Upper half of a desk robot's base. Datum: waist axis, heights above the table, +y to the back.

- Waist post: foot 22.2 mm, flange 34 mm with its top at 6.4; three 1.7 mm screws on radius 14.4, at 30°, 150° and 270° from +x. The flange has a 4.6 mm notch at x 7 to the back, where a 2.1 mm cable must be held.
- A 26 mm washer at height 11 carries the body, which is 61 mm wide.
- Lower half, a tray: radius 52.1 up to height 7.8, floor at 3.3, ribs up to 6.3 under the upper half's; 1.7 mm screws at (±33, ±24) through bosses up to 5.0; a gate mark 3 mm wide on the front of its rim.
- Cell 42.5 x 25 x 5 at y -30. Circuit board, top at 5.8, 1.7 mm screws at (±18.5, 36) and (-12.5, 44.2).
- Rim openings: USB socket 8.94 wide at the back; switch slider 4.4 wide, 1.5 travel, 16° toward +x, 1.8 thick on the circuit board and to be held down there; docking units 15 wide and 4.5 deep, faces at x ±52.5.
- 10 N on the robot's head; falls from a desk.
- The top is in full view.
- 60,000 a year.

Falls and a visible top suggest polycarbonate, injection moulded with the show face in the cavity and everything else on the core. The disc has a radius of 54 mm, with flats at 52.5 for the docking units. The wall is 1.8 mm and the ribs 1.2, thinner to limit sink marks on top. That is still 67% of the wall, where a show face asks for 50 to 60%, so faint lines may show. All ribs but the two in the flange's notch are also drawn without draft, and the inside corners at skirt, ribs and bosses are sharp, from which polycarbonate cracks in a fall. Before the mould is cut, the ribs need 1.0 mm at the root and 0.5° of draft a side; the two in the flange's notch stay at 1.2, as they fill it and the body hides them. The inside corners need a radius of 0.4 mm, save where the docking units lie against them.

A collar round the post's foot centres it, and three bosses take its screws. Ribs run from the collar outward and along the screw rows, so a push on the head spreads over the disc. A ribbed pocket of 43.5 x 25.6 mm locates the cell.

Two more ribs go down through the flange's notch. They stand 2.0 mm apart, so they grip the 2.1 mm cable and also set the post's angle. The gate mark lies in a dimple 0.4 mm deep, 14.6 mm behind the axis, where the body covers it.

The part in build123d (millimetres):

```python
"""Base top."""

import math
from build123d import *

WALL = 1.8
RIB = 1.2
DRAFT = 1
PLAY = 0.1
LEAD_IN = 0.3
SMALL_PILOT = 1.3
SMALL_BOSS = 3.8
WELL_FLOOR = 1.3
BASE_R, BASE_FLAT, BASE_TOP, BASE_RIM, BASE_EDGE = 54, 52.5, 11, 6.8, 1.0
CEILING = BASE_TOP - WALL
PAD_T = 1.5
TRAY_WALL = 1.8
TRAY_LIP = 1.0
TRAY_R = BASE_R - WALL - PLAY
TRAY_FLOOR = PAD_T + TRAY_WALL
TRAY_GATE_W, TRAY_GATE_ROOM = 3, 0.7  # the tray's gate mark stands free in a pocket of the base top's skirt
BASE_SCREWS = [(x, y) for x in (-33, 33) for y in (-24, 24)]
BASE_SCREW_Z, BASE_RIB_Z, PILOT_TOP = 3.7, 6.4, 10
CELL_SIZE = (42.5, 25, 5)
CELL_Y = -30
CELL_POCKET = (CELL_SIZE[0] + 1, CELL_SIZE[1] + 0.6)
BASE_BOARD_Z = 5
BASE_BOARD_T = 0.8
BASE_BOARD_R = 49.7
BASE_BOARD_TOP = BASE_BOARD_Z + BASE_BOARD_T
BASE_BOARD_HOLES = [(-18.5, 36), (18.5, 36), (-12.5, 44.2)]
USB_W = 8.94
SWITCH_ANGLE = -16
SWITCH_R = 46.7
SWITCH_SIZE = (6.7, 2.6, 1.5)
KNOB_TRAVEL = 1.5
SLIDER_W = 4.4
SLIDER_T = 1.8
SLIDER_FLANGE = (9.2, 1.1)
LINK_L = 15
LINK_DEEP = 4.5
HARNESS_D, HARNESS_SQUEEZE = 2.1, 0.1  # the trunk harness, which is the 2.1 mm cable, and its squeeze between the ribs: seven AWG 28 cores of high-flex wire (41 strands of 0.05, FEP) in a TPU sleeve
COIL_R = 7
TRUNK_GRIP_Y = (12.8, 17.2)
POST_D = 22
POST_SCREWS = [(14.4 * math.cos(math.radians(a)), 14.4 * math.sin(math.radians(a))) for a in (30, 150, 270)]
GATE_AT, GATE_D, GATE_WELL_D, GATE_WELL = (0, 14.6), 1.6, 3, 0.4  # the base top's gate mark lies free in a dimple behind the washer, under the torso


def tan(degrees):
    return math.tan(math.radians(degrees))


def pin(start, way, d, length, draft=0):
    """A round boss or hole, d across at its start, widening by the draft."""
    plane = Plane(start, z_dir=way)
    return Solid.make_cone(d / 2, d / 2 + length * tan(draft), length, plane) if draft else Solid.make_cylinder(d / 2, length, plane)


def pins_z(points, z, length, d, draft=0):
    return [pin((x, y, z), (0, 0, math.copysign(1, length)), d, abs(length), draft) for x, y in points]


def block(x, y, z):
    """A box between two values on each axis."""
    return Solid.make_box(*(abs(b - a) for a, b in (x, y, z)), Plane(tuple(min(v) for v in (x, y, z))))


def wedge(plane, u, v, length, draft=DRAFT):
    """A rectangle on the plane, drawn along its normal and narrowing by the draft."""
    def ring(w):
        d = w * tan(draft)
        corners = ((min(u) + d, min(v) + d), (max(u) - d, min(v) + d), (max(u) - d, max(v) - d), (min(u) + d, max(v) - d))
        return Wire.make_polygon([plane.from_local_coords((a, b, w)) for a, b in corners])
    return Solid.make_loft([ring(0), ring(length)], ruled=True)


def mouth(start, way, d, lead_in=LEAD_IN):
    """The lead-in of a round hole that begins at start."""
    return pin(start, way, d + 2 * lead_in, lead_in + 0.1, -45)


def harness_ribs(x, play=-HARNESS_SQUEEZE):
    """The spans of two ribs to each side of a harness at x. They grip it, or with play only guide it."""
    return [[x + s * ((HARNESS_D + play) / 2 + t) for t in (0, RIB)] for s in (-1, 1)]


def one(part):
    solids = part.part.solids()
    assert len(solids) == 1
    return solids[0]


def disc(rim, edge=0):
    """A body with the base's plan: the rim (radius, height) turned, and the same rim along the two flats."""
    with BuildPart() as part:
        with BuildSketch(Plane.XZ) as section:
            Polygon((0, rim[0][1]), *rim, (0, rim[-1][1]), align=None)
            if edge:
                fillet(section.vertices().group_by(Axis.Y)[-1].sort_by(Axis.X)[-1], edge)
        revolve(axis=Axis.Z)
        flats = [(r - BASE_R + BASE_FLAT, z) for r, z in rim]
        with BuildSketch(Plane.XZ) as section:
            Polygon(*flats, *((-r, z) for r, z in flats[::-1]), align=None)
            if edge:
                fillet(section.vertices().group_by(Axis.Y)[-1], edge)
        extrude(amount=BASE_R + 5, both=True, mode=Mode.INTERSECT)
    return one(part)


SLIDER_ROOF = BASE_BOARD_TOP + SLIDER_T + 0.2


def slider_slot(low, high):
    half = (SLIDER_W + KNOB_TRAVEL) / 2 + 0.3
    return Rot(0, 0, SWITCH_ANGLE) * block((-half, half), (BASE_BOARD_R - 0.5, BASE_R + 2), (low, high))


def skirt_notches():
    """Ways in the base top for the USB socket, the switch's slider and the docking units."""
    return [block((-USB_W / 2 - 0.2, USB_W / 2 + 0.2), (BASE_BOARD_R, BASE_R + 1), (0, CEILING)), slider_slot(0, SLIDER_ROOF),
            *(block((s * (BASE_FLAT - WALL - 0.5), s * BASE_R), (-LINK_L / 2 - PLAY, LINK_L / 2 + PLAY), (0, CEILING)) for s in (-1, 1))]


skirt = (BASE_TOP - BASE_RIM) * tan(DRAFT)
screw_x, screw_y = BASE_SCREWS[-1]
with BuildPart() as part:
    add(disc([(BASE_R, BASE_RIM), (BASE_R - skirt, BASE_TOP)], BASE_EDGE))
    add(disc([(BASE_R - WALL + 0.05, BASE_RIM - 1), (BASE_R - WALL - 0.02, CEILING)]), mode=Mode.SUBTRACT)
    # collar round the waist post, ribs, and the cell's pocket
    with BuildSketch(Plane.XY.offset(CEILING)):
        Circle(POST_D / 2 + 1.6)
        Rectangle(86, RIB)
        with GridLocations(2 * screw_x, 0, 2, 1):
            Rectangle(RIB, 2 * screw_y)
        with Locations((0, -screw_y)):
            Rectangle(2 * screw_x, RIB)
        with Locations((0, CELL_Y)):
            RectangleRounded(CELL_POCKET[0] + 2 * RIB, CELL_POCKET[1] + 2 * RIB, RIB + 0.5)
            RectangleRounded(*CELL_POCKET, 0.5, mode=Mode.SUBTRACT)
        with GridLocations(2 * (BASE_FLAT - LINK_DEEP - 0.02) - RIB, 10, 2, 2):
            Rectangle(RIB, 5)
    extrude(amount=BASE_RIB_Z - CEILING)
    bosses = ((BASE_SCREWS, BASE_SCREW_Z + WELL_FLOOR), (BASE_BOARD_HOLES, BASE_BOARD_TOP), (POST_SCREWS, BASE_RIB_Z))
    for points, z in bosses:
        add(pins_z(points, z, CEILING - z + 0.2, SMALL_BOSS + 0.2, DRAFT))
        add(pins_z(points, z, PILOT_TOP - z, SMALL_PILOT + 0.05, -0.55), mode=Mode.SUBTRACT)
    add(pins_z([(0, 0)], BASE_RIB_Z - 1, BASE_TOP, POST_D + 0.4, -0.6), mode=Mode.SUBTRACT)
    add(mouth((0, 0, BASE_RIB_Z), (0, 0, 1), POST_D + 0.4), mode=Mode.SUBTRACT)
    add(pins_z([GATE_AT], BASE_TOP, -GATE_WELL, GATE_WELL_D, -20), mode=Mode.SUBTRACT)
    add(pins_z([GATE_AT], BASE_TOP - GATE_WELL, GATE_WELL - PLAY, GATE_D))
    # two ribs reach down through the post's notch: they clock the post and grip the trunk harness
    for x in harness_ribs(COIL_R):
        add(wedge(Plane.XY.offset(TRAY_FLOOR + PLAY), x, TRUNK_GRIP_Y, CEILING - TRAY_FLOOR, -0.6))
    add(skirt_notches(), mode=Mode.SUBTRACT)
    with BuildSketch(Plane.XY.offset(BASE_RIM)):  # pocket for the tray's gate mark
        with Locations((0, -TRAY_R)):
            RectangleRounded(TRAY_GATE_W + 2, 2 * TRAY_GATE_ROOM, 0.5)
    extrude(amount=TRAY_LIP + TRAY_GATE_ROOM, mode=Mode.SUBTRACT)
    with BuildSketch(Plane.XY.offset(SLIDER_ROOF).rotated((0, 0, SWITCH_ANGLE))):  # holds the slider down on the switch's knob
        with Locations((0, SWITCH_R + SWITCH_SIZE[1] / 2 + 0.15)):
            Rectangle(SLIDER_FLANGE[0], RIB, align=(Align.CENTER, Align.MIN))
            with GridLocations(SLIDER_W - KNOB_TRAVEL, 0, 2, 1):
                Rectangle(RIB, BASE_R - WALL / 2 - SWITCH_R - SWITCH_SIZE[1] / 2, align=(Align.CENTER, Align.MIN))
    extrude(amount=CEILING - SLIDER_ROOF)

result = one(part)
```
